- Closes the battery bay in the underside of a toy. Parents open it for every charge.
- Datum: x to the rear, y from the middle, z from the floor.
- Opening: x -52 to 50, y ±9, in a sole from z = 3.5 to 5.1. Nothing may hang below the sole.
- Inside: a 20 g round pack, 15 mm across, x -47.8 to 4.2, underside at z = 5.3; a loose connector, y ±4.5, x 14 to 31, also down to 5.3. Ribs over the connector end at z = 8.7. Ribs beside the pack, at x = -38 and -6, stand outside y = ±7.8 and reach down to z = 5.2.
- Brass M3 insert at (42, 0), mouth at z = 13.7.
- Stock screw: M3 x 12, waist 2.2 mm over the first 7 mm, head 5.6 mm wide and 2.4 high. Safety rules want a tool to open the door, and the screw must stay in it.
- Must not spring open in a 750 mm fall.
- 100,000 a year.

One screw and a tongue are the quickest fixing for something opened this often. The door is moulded ABS, 1.6 mm thick and flush with the sole. A tongue 10 mm wide reaches 2.3 mm over the sole's front edge. The plate is 2.7 mm short at the rear, so it can slide forward into place.

That leaves about 95 mm between tongue and screw, and a bare plate could bow until the tongue slips off. Two ribs, 1.1 x 3.4 mm, run along it beside the pack at y = ±7 and make it about eight times as stiff. They end at z = 8.5, just under the ribs over the connector, and pass 0.3 mm inside those beside the pack.

The screw's head sits 0.8 mm below the surface. It bears on a lip with a 2.55 mm hole: the waist slides in it, but the 3 mm thread can't fall back through once it has been screwed past. A 3.4 mm chamber above takes the thread when it is undone.

The part in FreeCAD (millimetres):

```python
"""Battery door. Slides its tongue over the sole and keeps its one screw"""

import math
import FreeCAD as App
import Part
from FreeCAD import Vector


def tan(degrees):
    return math.tan(math.radians(degrees))


THIN = 1.6
RIB = 1.1
RIB_DRAFT = 0.6
ROOT = 0.4
SOLE_Z = 3.5
SOLE_TOP = SOLE_Z + THIN
BAY_FRONT = -52
BAY_BACK = 50
BAY_HALF = 9
DOOR_SCREW_X = 42
DOOR_SLIDE = 2.5
DOOR_RIB_X, DOOR_RIB_Y, DOOR_RIB_TOP = (-51, 46), 7, 8.5  # two ribs beside the pack stiffen the door
COVER_SCREW = 3
WAIST_L = 7
KEEPER_D = 2.55
KEEPER_BOSS = 6.2


def brick(x0, x1, y0, y1, z0, z1):
    return Part.makeBox(x1 - x0, y1 - y0, z1 - z0, Vector(x0, y0, z0))


def rib(x0, x1, y, tip, root, thick=RIB):
    """A rib from x0 to x1 that is `thick` at its free edge and grows toward its root."""
    grow = (tip - root) * tan(RIB_DRAFT)
    half = thick / 2
    # a wedge tapers along y, so it is drawn lying down and then stood up
    wedge = Part.makeWedge(x0 - grow, root, -y - half - grow, -y - half, x0,
                           x1 + grow, tip, -y + half + grow, -y + half, x1)
    wedge.rotate(Vector(0, 0, 0), Vector(1, 0, 0), 90)
    return wedge


def post(at, d, tip, root, draft=RIB_DRAFT):
    """A boss or core pin: d at its tip, drafted toward its root."""
    height = tip - root
    return Part.makeCone(d / 2 + height * tan(draft), d / 2, height, Vector(*at, root))


def keeper(at, seat):
    """The hole of a captive screw: a lip under its head, and a chamber that takes the whole thread when it is undone."""
    lip, room = KEEPER_D / 2, COVER_SCREW / 2 + 0.2
    return [
        Part.makeCone(lip + 0.25, lip, 0.3, Vector(*at, seat)),
        Part.makeCylinder(lip, THIN - 0.3, Vector(*at, seat + 0.3)),
        Part.makeCone(room, room + 0.06, WAIST_L - THIN, Vector(*at, seat + THIN)),
    ]


def across(profile, y0, y1):
    """A profile (x, z) drawn out along y."""
    points = [Vector(x, y0, z) for x, z in profile]
    return Part.Face(Part.makePolygon(points + points[:1])).extrude(Vector(0, y1 - y0, 0))


DOOR_SEAT = SOLE_Z + 3.2
DOOR_BOSS = DOOR_SEAT + WAIST_L

door = brick(BAY_FRONT + 0.2, BAY_BACK - DOOR_SLIDE - 0.2, -BAY_HALF + 0.2, BAY_HALF - 0.2, SOLE_Z, SOLE_TOP)

# the ribs, with a fillet round their roots
door = door.fuse([rib(*DOOR_RIB_X, y, DOOR_RIB_TOP, SOLE_TOP) for y in (-DOOR_RIB_Y, DOOR_RIB_Y)]).removeSplitter()
roots = [
    e for e in door.Edges
    if all(abs(v.Z - SOLE_TOP) < 1e-4 for v in e.Vertexes)
    and abs(abs(e.CenterOfMass.y) - DOOR_RIB_Y) < RIB
]
door = door.makeFillet(ROOT, roots)

tongue = across([
    (BAY_FRONT - 2.3, SOLE_TOP + 0.1),
    (BAY_FRONT + 0.2, SOLE_TOP + 0.1),
    (BAY_FRONT + 0.2, SOLE_TOP),
    (BAY_FRONT + 1.6, SOLE_TOP),
    (BAY_FRONT + 1.4, SOLE_TOP + 1.6),
    (BAY_FRONT - 2.3, SOLE_TOP + 1.4),
], -5, 5)

at = (DOOR_SCREW_X, 0)
door = door.fuse([
    tongue,
    post(at, 9.2, DOOR_SEAT + THIN, SOLE_TOP, 1),
    post(at, KEEPER_BOSS, DOOR_BOSS, DOOR_SEAT),
]).removeSplitter()
door = door.cut([post(at, 2 * COVER_SCREW + 0.2, DOOR_SEAT, SOLE_Z), *keeper(at, DOOR_SEAT)])

result = door.removeSplitter()
Part.show(result)
```
